- The lens mount of a microscope camera: takes the microscope's adapter and holds it square and centred.
- Datum: its rear face, which rests on a thin shim.
- Adapter: male C-mount thread, 1-32 UN (25.4 x 0.794 mm), up to 4 mm long, with a shoulder 30 mm across. The shoulder must stop 11.0 mm in front of the datum.
- Housing: a 54 mm round recess, its edge 3.5 mm in front of the datum, centres the part.
- Three M2 x 8 socket screws on a 45 mm circle, heads 3.8 across and 2 high; 4.6 mm of each must reach behind the datum.
- Centring: within 0.05 mm of the recess.
- Torque: 1 N m by hand, both ways, many times.
- Bare hands and ethanol; 5,000 a year.

Thread and stop face decide how straight the picture sits, so both are cut in one chucking on a lathe, from 6061-T6 bar. Clear anodising follows.

The rim is 53.9 mm across, which gives 0.05 mm of play a side in the recess. It is 5.5 mm thick. Counterbores 2.1 mm deep sink the heads and leave 3.4 mm under them, so an 8 mm screw reaches 4.6 mm beyond the rear face. At 500 N a screw, friction holds 1,500 x 0.15 x 22.5 mm = 5 N m against the 1 N m asked.

A collar 36.5 mm across rises to 11 mm. With a 2 mm chamfer outside and 0.4 mm at the mouth, its face runs from 26.2 to 32.5 mm, out past the shoulder's edge. The thread goes right through, so the tool needs no undercut, and the chamfered mouth helps the adapter start.

The model, in FreeCAD:

```python
"""Flange."""

import math

import FreeCAD as App
import Part
from FreeCAD import Vector

RECESS_D = 54
MOUNT_D = 25.4
FLANGE_D, FLANGE_T, FLANGE_L = RECESS_D - 0.1, 5.5, 11
COLLAR_D = 36.5
COLLAR_ROOT = 0.5
FLANGE_EDGE, COLLAR_EDGE, MOUTH, BREAK = 0.7, 2, 0.4, 0.3
SCREW_CIRCLE = 45
FLANGE_HOLE = 2.4
COUNTERBORE = (4.4, 2.1)
FLANGE_SCREWS = [
    Vector(SCREW_CIRCLE / 2 * math.cos(math.radians(a)), SCREW_CIRCLE / 2 * math.sin(math.radians(a)), 0)
    for a in (30, 150, 270)
]

bore, edge, collar = MOUNT_D / 2, FLANGE_D / 2, COLLAR_D / 2
outline = Part.makePolygon([Vector(r, 0, z) for r, z in (
    (collar + COLLAR_ROOT, FLANGE_T),
    (edge - FLANGE_EDGE, FLANGE_T),
    (edge, FLANGE_T - FLANGE_EDGE),
    (edge, BREAK),
    (edge - BREAK, 0),
    (bore, 0),
    (bore, FLANGE_L - MOUTH),
    (bore + MOUTH, FLANGE_L),
    (collar - COLLAR_EDGE, FLANGE_L),
    (collar, FLANGE_L - COLLAR_EDGE),
    (collar, FLANGE_T + COLLAR_ROOT),
)])
mid = COLLAR_ROOT * (1 - math.sqrt(0.5))
root = Part.Arc(
    Vector(collar, 0, FLANGE_T + COLLAR_ROOT),
    Vector(collar + mid, 0, FLANGE_T + mid),
    Vector(collar + COLLAR_ROOT, 0, FLANGE_T),
).toShape()
section = Part.Face(Part.Wire(outline.Edges + [root]))
flange = section.revolve(Vector(0, 0, 0), Vector(0, 0, 1), 360)

for p in FLANGE_SCREWS:
    seat = p + Vector(0, 0, FLANGE_T - COUNTERBORE[1])
    flange = flange.cut(Part.makeCylinder(COUNTERBORE[0] / 2, COUNTERBORE[1], seat))
    flange = flange.cut(Part.makeCylinder(FLANGE_HOLE / 2, FLANGE_T, p))

result = flange
Part.show(result)
```
